This is the earthed outer skin of a right-angle 25 kV cable plug, 30,000 a year. Sizes run from where plug and cable axes cross. Inside lies a live screen, 44 mm across in the head, ending 18 mm behind the cable axis, and 31 mm across down to 94 mm below; keep 9 mm from it for insulation injected later. The skin must close onto cable insulation of 22.5 to 27 mm above the cable screen's edge, 165 mm below, and admit a 29 mm screen.

A steel eye is buried at the back: a 46 mm disc 30 to 33 mm behind, and a 7 mm thick ring with a hook opening 19 mm wide, reaching 58.5 mm. It brings in 2,224 N. An insulating sleeve, 72 mm in bore and 76 outside, covers the front from 82 mm forward. A conductive rubber cap snaps over a rib on a 36 mm collar 61 mm below the plug axis, facing back; it comes off so that a voltage detector can touch the electrode inside. A 14 AWG wire earths everything.

One moulding in conductive EPDM lets a single wire earth the whole skin, and it can be injected round the eye. The wall is 2.25 mm on head and leg, 1.5 under the sleeve and 6 at the cable.

The 53 mm leg bore leaves 11 mm to the live screen, and the back wall leaves 10. Below, the bore narrows at 14 degrees to 21 mm and meets the cable on a 40 mm radius, about 159 mm down. So the field is spread before the screen's edge. The mouth opens to 29.5 mm.

Rubber covers the ring by 1.5 mm at its rim but leaves 0.5 mm of steel bare along the curved side of the hole, where the mould closes on it. Two ears with 4 mm holes take the wire on either side. They lie in the parting plane with the eye, the collar and the filling stub. The stub leans 20 degrees, but its 12 mm bore stands upright so that its core draws along the leg.

The part in build123d (millimetres):

```python
"""Shield. Conductive jacket, one moulding from the nose to the cable entrance, so that either ear earths all of it."""

from functools import cache
from math import radians, sin, tan
from build123d import *

CUFF_END = -82
TAPER_START = -47
HEAD_BACK = 34.5
PAD_BACK = 38
CUFF_D, HEAD_D, BACK_D, PAD_D = 76, 73.5, 60, 50
NOSE, NOSE_D = -103, 72  # the shield runs on under the cuff
ROOM_D, ROOM_BACK_D, ROOM_BACK, LEG_BORE, LEG_BLEND = 69, 56.5, 28, 53, 3  # inside of the shield
HEIGHT, LEG_END, CONE_END, SLEEVE_TOP = 190, -103, -162, -166
LEG_D, BEAD_D, BEAD_H, CONE_D, ENTRANCE_D = 57.5, 60.5, 3, 51, 33
THROAT, THROAT_TOP, FLARE, BLEND = -47, -12, 45, 4
EAR_Z, EAR_X, EAR_R, EAR_ANGLE, EAR_HOLE = -143, 26, 5.5, 28, 4
STRESS_CONE_TOP, STRESS_CONE_END, SCREEN_EDGE = -90, -154, -165  # the cone runs out above the edge of the cable's screen
EAR_T = 6
EYE_T = 11
STUB_X, STUB_TILT, STUB_TOP, STUB_D, FLANGE_D, FLANGE_T = -3.5, 20, 42.5, 19, 24, 2
FILL_X, FILL_D = 9, 12  # the bore in the stub stands upright so that its core draws along z
EYE_TIP, EYE_W, EYE_CHAMFER = 60, 40, (9, 7)
HOOK_X, HOOK_D, TONGUE_X, NOTCH = 42.5, 19, 42.5, 4
STEEL_T, STEEL_R, COVER, LAND = 7, 3, 1.5, 0.5  # steel ring in the eye; the mould closes on a land round its hole
ANCHOR_X, ANCHOR_D, ANCHOR_T, ANCHOR_HOLE, ANCHOR_HOLES = 30, 46, 3, 6, (22, 16)  # its foot under the pad
TEST_Z, BOSS_D, BOSS_END = -61, 41, 30
COLLAR_D, COLLAR_BORE, COLLAR_END, RIB_X, RIB_H, RIB_W = 36, 31, 43.5, 38, 0.8, 1.5
LUG_GRIP = 1
CABLE_BORE = 21
CABLE_MOUTH_D = 29.5
CABLE_LEAD = 10
LUG_D = 15.875
LUG_HEAD_D = 19.05
LUG_TIP = 9.5
LUG_NECK = -14
LUG_FACE, FLAT_END = -5, -9.5
ALONG_Z = Location()
ALONG_X = Rot(0, 90, 0)
STUB = Pos(STUB_X, 0, 0) * Rot(0, STUB_TILT, 0)
FILL = Pos(FILL_X, 0, 0)
TEST_POINT = Pos(0, 0, TEST_Z) * ALONG_X


def spun(place, *corners):
    """A solid of revolution about the z of place. A corner is (along, diameter), with its radius if it is rounded."""
    with BuildPart() as body:
        with BuildSketch(Plane.XZ) as section:
            Polygon(*[(d / 2, along) for along, d, *_ in corners], align=None)
            for along, d, *radius in corners:
                if radius:
                    fillet(section.vertices().sort_by_distance((d / 2, along, 0))[0], radius[0])
        revolve(axis=Axis.Z)
    return place * body.part


def rod(place, start, end, d):
    return spun(place, (start, 0), (start, d), (end, d), (end, 0))


def blended(head, leg, radius):
    """Head and leg as one, with a fillet where they meet."""
    with BuildPart() as body:
        add(head)
        add(leg)
        fillet(body.edges(Select.NEW), radius)
    return body.part


def leg_with_throat():
    """The leg's front half flares into the underside of the head."""
    with BuildPart() as leg:
        for step in range(5):
            with BuildSketch(Plane.XY.offset(THROAT + (THROAT_TOP - THROAT) * step / 4)):
                with BuildLine():
                    CenterArc((0, 0), LEG_D / 2, -90, 180)
                    EllipticalCenterArc((0, 0), LEG_D / 2 + FLARE * (step / 4) ** 2, LEG_D / 2, start_angle=90, arc_size=180)
                make_face()
        loft()
        extrude(leg.faces().sort_by(Axis.Z)[0], amount=THROAT - LEG_END)
    return leg.part


def eye_outline(inset, root):
    """The faceted outline of the rubber eye, or, set in from it, of the steel ring."""
    with BuildSketch() as outline:
        tip, side, (run, rise) = EYE_TIP - inset, EYE_W / 2 - inset, EYE_CHAMFER
        Polygon((root, -side), (tip - run, -side), (tip, rise - side), (tip, side - rise), (tip - run, side), (root, side), align=None)
    return outline.sketch


def hook_hole(d, root):
    with BuildSketch() as hole:
        with Locations((HOOK_X, 0)):
            Circle(d / 2)
            Rectangle(2 * d, d, align=(Align.MAX, Align.CENTER))
        split(bisect_by=Plane.YZ.offset(root))
        fillet(hole.vertices().group_by(Axis.X)[0], NOTCH / 2)
    return hole.sketch


def rubber_eye():
    with BuildPart() as eye:
        with BuildSketch(Plane.XZ):
            add(eye_outline(0, ANCHOR_X))
        extrude(amount=EYE_T / 2, both=True)
        fillet(eye.edges().filter_by(Plane.XZ), 1)
        with BuildSketch(Plane.XZ):
            add(hook_hole(HOOK_D + 2 * LAND, PAD_BACK))
            with Locations((PAD_BACK, NOTCH - HOOK_D / 2)):
                Rectangle(TONGUE_X - PAD_BACK, HOOK_D, align=Align.MIN, mode=Mode.SUBTRACT)
        extrude(amount=EYE_T, both=True, mode=Mode.SUBTRACT)
    return eye.part


def entrance():
    """The cone below the bead, with the two ears for the drain wire."""
    cone = spun(ALONG_Z, (LEG_END, 0), (LEG_END, CONE_D), (CONE_END, ENTRANCE_D - 0.5, 30), (SLEEVE_TOP, ENTRANCE_D - 0.5), (SLEEVE_TOP - 0.5, ENTRANCE_D),
                (-HEIGHT, ENTRANCE_D, 1), (-HEIGHT, 0))
    reach = EAR_X + EAR_R / sin(radians(EAR_ANGLE))
    with BuildPart() as ears:
        with BuildSketch(Plane.XZ) as outline:
            with Locations((0, EAR_Z)):
                root = reach * tan(radians(EAR_ANGLE))
                Polygon((-reach, 0), (0, -root), (reach, 0), (0, root), align=None)
            fillet([v for v in outline.vertices() if abs(v.X) > EAR_X], EAR_R)
        extrude(amount=EAR_T / 2, both=True)
        fillet(ears.edges().filter_by(Plane.XZ), 1)
        with Locations(Plane.XZ):
            with Locations((-EAR_X, EAR_Z), (EAR_X, EAR_Z)):
                Hole(EAR_HOLE / 2)
    return blended(cone, ears.part, 1.5)


@cache
def shield_outside():
    head = spun(ALONG_X, (NOSE, 0), (NOSE, NOSE_D), (CUFF_END, NOSE_D), (CUFF_END, CUFF_D), (CUFF_END + 9, HEAD_D, 20), (TAPER_START, HEAD_D, 100),
                (HEAD_BACK, BACK_D, 4), (HEAD_BACK, PAD_D), (PAD_BACK, PAD_D, 1), (PAD_BACK, 0))
    rib, flange = COLLAR_D + 2 * RIB_H, STUB_TOP - FLANGE_T
    with BuildPart() as body:
        stub = spun(STUB, (0, 0), (0, STUB_D), (flange, STUB_D), (flange, FLANGE_D, 0.8), (STUB_TOP, FLANGE_D, 0.8), (STUB_TOP, 0))
        boss = spun(TEST_POINT, (0, 0), (0, BOSS_D), (BOSS_END, BOSS_D, 0.4), (BOSS_END, COLLAR_D), (RIB_X, COLLAR_D), (RIB_X + RIB_W / 3, rib, 0.3),
                    (RIB_X + RIB_W, COLLAR_D), (COLLAR_END, COLLAR_D, 1), (COLLAR_END, 0))
        add(blended(blended(blended(head, stub, 2), leg_with_throat(), BLEND), boss, 0.8))
        add(spun(ALONG_Z, (LEG_END, 0), (LEG_END, BEAD_D, 0.8), (LEG_END + BEAD_H - 1, BEAD_D, 1), (LEG_END + BEAD_H + 1, LEG_D - 1), (LEG_END + BEAD_H + 1, 0)))
        add([entrance(), rubber_eye()])
    return body.part


@cache
def shield_room():
    """The stress cone leaves the cable at a tangent, and the edges that stand out towards the live screen are rounded"""
    head = spun(ALONG_X * Rot(0, 0, 180), (NOSE, 0), (NOSE, ROOM_D), (TAPER_START, ROOM_D), (ROOM_BACK, ROOM_BACK_D, 8), (ROOM_BACK, 0))
    leg = spun(ALONG_Z * Rot(0, 0, 180), (0, 0), (0, LEG_BORE), (STRESS_CONE_TOP, LEG_BORE, 40), (STRESS_CONE_END, CABLE_BORE, 40), (SCREEN_EDGE, CABLE_BORE), (SCREEN_EDGE, 0))
    filler = split(rod(FILL, 0, STUB_TOP + FILL_D, FILL_D), Plane(STUB).offset(STUB_TOP), Keep.BOTTOM, mode=Mode.PRIVATE)
    return blended(blended(head, filler, 2), blended(leg, rod(TEST_POINT, 0, COLLAR_END, COLLAR_BORE), 2), LEG_BLEND)


def make_pulling_eye():
    """The ring lines the hole where the stick's hook bears. Its foot spreads pull and twist over the back of the head, and the rubber keys through it"""
    with BuildPart() as ring:
        with BuildSketch(Plane.XZ) as outline:
            add(eye_outline(COVER, ANCHOR_X + 1))
            fillet(outline.vertices().sort_by(Axis.X)[2:], STEEL_R)
            add(hook_hole(HOOK_D, PAD_BACK + 2 * LAND), mode=Mode.SUBTRACT)
        extrude(amount=STEEL_T / 2, both=True)
    with BuildPart() as eye:
        foot = spun(ALONG_X, (ANCHOR_X, 0), (ANCHOR_X, ANCHOR_D, 1), (ANCHOR_X + ANCHOR_T, ANCHOR_D, 1), (ANCHOR_X + ANCHOR_T, 0))
        add(blended(foot, ring.part, 1.5))
        with Locations(Plane.YZ):
            with GridLocations(*ANCHOR_HOLES, 2, 2):
                Hole(ANCHOR_HOLE / 2)
    return eye.part


def cable_room():
    """Cable bore with a mouth wider than the largest cable's screen. Its upper end, shaped for the lug on the conductor, lies in the shield's hollow and cuts nothing here"""
    pocket = LUG_HEAD_D - 2 * LUG_GRIP
    with BuildPart() as room:
        add(spun(ALONG_Z, (-HEIGHT, 0), (-HEIGHT, CABLE_MOUTH_D), (CABLE_LEAD - HEIGHT, CABLE_BORE + 1.5, 10), (SCREEN_EDGE, CABLE_BORE), (LUG_NECK - 8, CABLE_BORE),
                 (LUG_NECK - 1, pocket), (LUG_TIP + 1.5, pocket, 2), (LUG_TIP + 1.5, 0)))
        with BuildSketch(Plane.XZ):
            Polygon((LUG_FACE, LUG_D), (-LUG_HEAD_D / 2, LUG_D), (-LUG_HEAD_D / 2, FLAT_END), (LUG_FACE, FLAT_END + 2), align=None)
        extrude(amount=LUG_D, both=True, mode=Mode.SUBTRACT)
    return room.part


with BuildPart() as shield:
    add(shield_outside())
    add(shield_room(), mode=Mode.SUBTRACT)
    add(cable_room(), mode=Mode.SUBTRACT)
    add(make_pulling_eye(), mode=Mode.SUBTRACT)

result = shield.part
```
